- Closes the underside of a drone's left wing over its spars and leads, and lets the motor's cooling air out. 2,000 needed yearly.
- Datum: root leading edge, centre line, ground. Positions are aft / outboard, mm.
- Recess corners at 132 mm up: 19/137, 22/420, 47/800, 66/892, 194/892, 205/460, 232/440, 240/122, 65/122, 55/137. The walls flare downward at 3°; the seat lies 4 mm above the wing's underside.
- A separate motor cover occupies everything ahead of 64 aft, between 228 and 296 outboard.
- A servo comes out through this piece. Its own cover, 57 x 45 x 1 mm, sits flush at about 116 to 173 / 514 to 559.
- Air from the motor, and the supply and signal leads of its controller, pass at 262 outboard below a 14 mm spar, 75 aft and 147 up. The nacelle's underside bulges below the wing here. Above the seat the wing is hollow from 87 to 229 aft, between 222 and 284 outboard, and the air enters this hollow behind the spar.
- It is glued in once, and must be light.

This piece restores the wing's lower surface, so it is a moulded foam skin, 3.9 mm thick in a recess 4 mm deep, which leaves room for the glue. Under the nacelle it also forms the bulge, and is up to about 16 mm thick there. Its edge follows the recess with a 0.1 mm glue gap, and the 3° flare lets it seat from below without scraping the glue off.

The air path is the real design. Under the spar the cover is hollowed into a trough 26 mm wide, with its floor 124 mm up. The spar's underside is at 140 mm, so air and leads have 16 mm of height.

Behind the trough, three slots of 5 x 19 mm let the air out downward, 285 mm² in all. Bars of 5 mm between them keep the skin in one piece, where a single wide opening would leave it weak.

At the servo a seat about 1 mm deep takes the small cover, and the openings inside it go right through for the servo, its arm and its lead.

The model, in CadQuery:

```python
"""Spar cover left."""

import math
import cadquery as cq

GLUE = 0.1  # bond line
DRAFT = 1.5  # foam
PLUG_DRAFT = 3  # hatches and covers, and their recesses
WING = [
    (100, 1, -285, 141, 124), (150, 1, -285, 141, 124), (220, 1, -283, 140.5, 124), (300, 0.5, -279, 140, 124), (385, -2.5, -274, 139, 125),
    (467, -7, -268, 138.5, 127), (560, -12.5, -260.5, 138.5, 130.5), (650, -18, -253, 139, 134), (740, -23.5, -245.5, 140, 137.5),
    (815, -30, -239.5, 141, 140), (865, -39.5, -235.5, 142.5, 142), (900, -51, -233, 144, 144), (925, -64.5, -231.5, 146, 147.5),
    (945, -81, -231, 148, 151.5), (960, -99, -231.5, 150, 155.5), (971, -122, -232.5, 152, 159), (976.5, -150, -233, 154, 161),
    (980, -184, -233, 157, 162)]
CLARK_Y = ((0.16, 0.30, 0.23, 0.23), (0.14, 0.02, 0.06, 0.04))  # Bernstein weights of the upper and lower surface
TRAILING_EDGE = 2.6
MOTOR_Y = 262
NACELLE = [(x, half, low, top, mid, full, 2) for x, half, low, top, mid, full in (
    (-158, 4, 136, 147, 141, 2), (-125, 18, 125, 166, 141, 2), (-90, 31, 117, 181.5, 141, 2), (-50, 40, 112, 194.5, 141, 2.1),
    (-12, 43, 112, 202, 141, 2.2), (14, 41.5, 115.5, 203.5, 143, 2.25), (32, 36.5, 122.5, 202.5, 153, 2.2), (46, 31.5, 133, 199.5, 164, 2.05),
    (53, 28, 141, 197, 169, 2))]
NACELLE_BLEND = 10
SKIN = 4  # of a panel over its cells, and of its cover: a solid panel of this foam would be too heavy
SPAR_COVER = [(-19, 137), (-22, 420), (-47, 800), (-66, 892), (-194, 892), (-205, 460), (-232, 440), (-240, 122), (-65, 122), (-55, 137)]
UNDERSIDE = 132
NACELLE_COVER = (-64, 19, 34, 132)  # rear x, front x, half width, seat height
DUCT = (-98, -60, 13, 124)
DUCT_SLOTS = (-122, -103, 5, 10)  # its outlet: rear x, front x, width, pitch
AILERON = dict(hinge=(-216.5, -207), ends=(467, 828), horn=523, points=(490, 645, 800), pitch=-0.1)
HINGE_DEPTH = 1.5
HORN_R = 21
ARM_R = 16
LINK_L = 60
SERVO = (28.5, 13, 31.1)
SERVO_SHAFT = 6.5
SERVO_EARS = 40
SERVO_EAR_Z = (11, 13)
SERVO_MID = SERVO[0] / 2 - SERVO_SHAFT
SERVO_COVER = (42, 99, -9, 36)


def tan(degrees):
    return math.tan(math.radians(degrees))


def polar(r, degrees):
    return r * math.cos(math.radians(degrees)), r * math.sin(math.radians(degrees))


def corners(a0, a1, b0, b1):
    return [(a0, b0), (a1, b0), (a1, b1), (a0, b1)]


def outline(points, r=0.0, grow=0.0):
    """A polygon, moved outward by grow, with its corners rounded."""
    p = [cq.Vector(*q) for q in points]
    if sum(a.cross(b).z for a, b in zip(p, p[1:] + p[:1])) < 0:
        p.reverse()
    out = [(b - a).normalized().cross(cq.Vector(0, 0, 1)) for a, b in zip(p, p[1:] + p[:1])]
    moved = [q + (out[k - 1] + out[k]) * (grow / (1 + out[k - 1].dot(out[k]))) for k, q in enumerate(p)]
    wire = cq.Wire.makePolygon(moved, close=True)
    return wire.fillet2D(r, wire.Vertices()) if r else wire


def pocket(points, r, floor, mouth, draft=DRAFT, grow=0.0):
    """A prism along z that has the outline at its floor and widens toward its mouth."""
    ends = [outline(points, r + grow if r else 0, grow + tan(draft) * abs(z - floor)).moved(cq.Location((0, 0, z)))
            for z in sorted((floor, mouth))]
    return cq.Solid.makeLoft(ends, True)


def largest(shape):
    return max(shape.Solids(), key=lambda solid: solid.Volume())


def faired(rows, count):
    """The rows with count - 1 more between each two, on smooth curves."""
    steps = [math.dist(a[:3], b[:3]) for a, b in zip(rows, rows[1:])]
    rates = [[(v - u) / h for u, v in zip(a, b)] for a, b, h in zip(rows, rows[1:], steps)]
    slopes = [[(p * k + q * h) / (h + k) for p, q in zip(a, b)] for a, b, h, k in zip(rates, rates[1:], steps, steps[1:])]
    slopes = [[2 * p - q for p, q in zip(rates[0], slopes[0])], *slopes, [2 * p - q for p, q in zip(rates[-1], slopes[-1])]]
    return [tuple(a + (b - a) * t * t * (3 - 2 * t) + h * t * (1 - t) * (p * (1 - t) - q * t) for a, b, p, q in zip(rows[k], rows[k + 1], slopes[k], slopes[k + 1]))
            for k, h in enumerate(steps) for t in (i / count for i in range(count))] + [rows[-1]]


def row_at(rows, x):
    fine = faired(rows, 8)
    a, b = next((a, b) for a, b in zip(fine, fine[1:]) if b[0] >= x)
    return tuple(u + (v - u) * (x - a[0]) / (b[0] - a[0]) for u, v in zip(a, b))


def ring(row, count, swell):
    """A body's section: two half superellipses that meet at the widest line."""
    x, half, low, top, mid, above, below = row
    points = []
    for k in range(count):
        c, s = polar(1, 200 + 360 * k / count - 200 % (360 / count))
        high, n = (top - mid, above) if s > 0 else (mid - low, below)
        r = (abs(c) ** n + abs(s) ** n) ** (-1 / n)
        points.append(cq.Vector(x, (half + swell(x, mid + high * r * s)) * r * c, mid + high * r * s))
    return cq.Wire.assembleEdges([cq.Edge.makeSpline(points, periodic=True, parameters=list(range(count + 1)))])


def foil_z(row, foil, x, side):
    """Height of an aerofoil's upper (1) or lower (-1) surface."""
    _, nose, tail, nose_z, tail_z = row
    t = max((nose - x) / (nose - tail), 0)
    weight = sum(w * math.comb(3, i) * t ** i * (1 - t) ** (3 - i) for i, w in enumerate(foil[side < 0]))
    return nose_z + (tail_z - nose_z) * t + side * (weight * math.sqrt(t) * (1 - t) * (nose - tail) + TRAILING_EDGE * t / 2)


def foil_point(row, foil, u):
    """u runs from -1 at the lower trailing edge round the nose to 1."""
    x = row[1] + (row[2] - row[1]) * u * u
    return cq.Vector(x, row[0], foil_z(row, foil, x, 1 if u > 0 else -1))


def aerofoil(row, foil):
    points = [foil_point(row, foil, k / 12) for k in range(-12, 13)]
    return cq.Wire.assembleEdges([cq.Edge.makeSpline(points, parameters=list(range(25))), cq.Edge.makeLine(points[-1], points[0])])


def wing_with_nacelle(skin):
    row = row_at(WING, MOTOR_Y)
    section = [(p.x, p.z) for p in (foil_point(row, CLARK_Y, k / 300) for k in range(-240, 241))]

    def blend(x, z):
        inside = x < row[1] and foil_z(row, CLARK_Y, x, -1) < z < foil_z(row, CLARK_Y, x, 1)
        gap = min(math.dist((x, z), p) for p in section) * (-1 if inside else 1)
        return 2 * NACELLE_BLEND / (1 + math.exp(gap / 4))

    nacelle = cq.Solid.makeLoft([ring(r, 56, blend).moved(cq.Location((0, MOTOR_Y, 0))) for r in faired(NACELLE, 4)])
    return largest(skin.fuse(nacelle))


def hinge_frame(rows, foil, surface):
    """On the hinge line at the horn: x forward, y outboard along the hinge."""
    (x0, x1), (y0, y1) = surface["hinge"], surface["ends"]
    line = [(x0 + (x1 - x0) * (y - y0) / (y1 - y0), y) for y in (surface["horn"], surface["points"][-1])]
    a, b = (cq.Vector(x, y, foil_z(row_at(rows, y), foil, x, 1) - HINGE_DEPTH) for x, y in line)
    forward = (b - a).cross(cq.Vector(0, 0, 1))
    plane = cq.Plane(origin=a, xDir=forward, normal=forward.cross(b - a))
    return cq.Location(plane) * cq.Location((0, 0, 0), (0, 1, 0), -surface["pitch"])


AILERON_AT = hinge_frame(WING, CLARK_Y, AILERON)
SERVO_Z = ARM_R - HORN_R
COVER_Z = SERVO_Z - SERVO[1] / 2


def plug_piece(skin, block, hollows, dents):
    """A hatch or cover: the part of a skin that lies in its recess, hollowed from behind and dented from outside."""
    piece = cq.Workplane(obj=skin).intersect(block)
    for cut in (*hollows, *dents):
        piece = piece.cut(cut)
    return piece


def servo_bay(frame):
    """Wells for a servo on its side, its ears, arm and lead, under a recess for the cover."""
    mid, top = LINK_L + SERVO_MID, SERVO_Z + SERVO[1] / 2 + GLUE
    wells = [corners(mid - SERVO[0] / 2, mid + SERVO[0] / 2, 2, SERVO[2]), corners(mid - SERVO_EARS / 2, mid + SERVO_EARS / 2, SERVO_EAR_Z[0] - 0.5, SERVO_EAR_Z[1] + 0.5),
             corners(LINK_L - 12, LINK_L + 18, -4, 3), corners(mid + 8, mid + 27, -5, SERVO[2] - 1)]
    bay = pocket(corners(*SERVO_COVER), 3, COVER_Z + GLUE / 2, -25, PLUG_DRAFT, 0.2).fuse(*(pocket(well, 0, top, -20, PLUG_DRAFT + 0.5, GLUE) for well in wells))
    return largest(bay).moved(frame)


def cover_block(skin, plan, z, grow=0.0, thick=SKIN):
    """What lies under a cover's seat, one skin above the panel's underside."""
    block = pocket(plan, 6, z + 50, z - 60, PLUG_DRAFT, grow - 50 * tan(PLUG_DRAFT))
    return cq.Workplane(obj=block).cut(skin.moved(cq.Location((0, 0, thick + grow)))).solids("<Z").val()


def nacelle_cover_block(rise=0.0):
    x0, x1, half, z = NACELLE_COVER
    return pocket(corners(x0, x1, MOTOR_Y - half, MOTOR_Y + half), 4, z + rise, 60, PLUG_DRAFT, -rise * tan(PLUG_DRAFT))


def duct(rear, front, half, floor):
    return pocket(corners(rear, front, MOTOR_Y - half, MOTOR_Y + half), 2, floor, 140)


def make_spar_cover_left():
    wing_skin = cq.Solid.makeLoft([aerofoil(row, CLARK_Y) for row in faired(WING, 2)])
    rear, front, wide, pitch = DUCT_SLOTS
    outlet = [pocket(corners(rear, front, y - wide / 2, y + wide / 2), 1.5, 134, 90) for y in (MOTOR_Y - pitch, MOTOR_Y, MOTOR_Y + pitch)]
    nacelle_recess = nacelle_cover_block(rise=10)
    return plug_piece(
        wing_with_nacelle(wing_skin),
        cover_block(wing_skin, SPAR_COVER, UNDERSIDE, -GLUE),
        [duct(*DUCT).cut(nacelle_recess)],
        [*outlet, nacelle_recess, servo_bay(AILERON_AT)],
    )


result = make_spar_cover_left()
```
